In a lever-driven tube bender, a flat link carries the pull from the hand lever to the ratchet. One end of the link sits on a removable pin, high above the lever's lower plate. This part fills the height below that end and keeps the link level.

- Datum: the top face of the lever's lower plate, on which the part stands and turns. A 24 mm bronze bush lies flush in that face, round the pin.
- The link's underside is 41 mm above the datum. The link is 12 mm thick, with an 18 mm hole in a round eye of 34 mm diameter.
- The part is joined to the link for good, in line with that hole.
- The pin is 17.8 mm in diameter. The link's other eye is 116 mm away.
- The link's own eye takes the pull, up to 7.9 kN. This part takes only weight and tilt.
- In one position a 23 mm sleeve stands 35.5 mm from the pin's axis.
- Dry workshop; 500 a year.

A 12 mm link alone on a pin with 0.2 mm of play could droop by 0.2 x 116 / 12 = 1.9 mm at its far eye. With the boss under it, the pin guides it over 53 mm and the droop falls to about 0.4 mm.

The boss is a 41 mm length of 34 mm S355 bar, faced and drilled. S355 welds well to the link. The diameter equals that of the link's eye, so nothing stands out beyond it, and 7 mm remains to the neighbouring sleeve. The foot also reaches past the 24 mm bush onto the steel of the lever plate.

The upper edge has a 3 mm bevel, which gives the weld a groove inside the 34 mm outline. The lower edge has a 0.5 mm chamfer, because it turns on the plate.

The 18 mm bore is drilled undersize and reamed after welding, together with the link's eye. Weld distortion then cannot put the two out of line.

The part in build123d (millimetres):

```python
"""Link boss. Welded under the link's eye, which it only keeps level."""

from build123d import *

UP = (Align.CENTER, Align.CENTER, Align.MIN)
PLATE = 12
EDGE = 0.5
PIN_D = 18
LINK_BOSS_D = 34
LINK_BOSS_H = 53
WELD_BEVEL = 3

with BuildPart() as boss:
    Cylinder(LINK_BOSS_D / 2, LINK_BOSS_H - PLATE, align=UP)
    chamfer(boss.edges().sort_by(Axis.Z)[0], EDGE)
    chamfer(boss.edges().sort_by(Axis.Z)[-1], WELD_BEVEL)
    Hole(PIN_D / 2)

result = boss.part
```
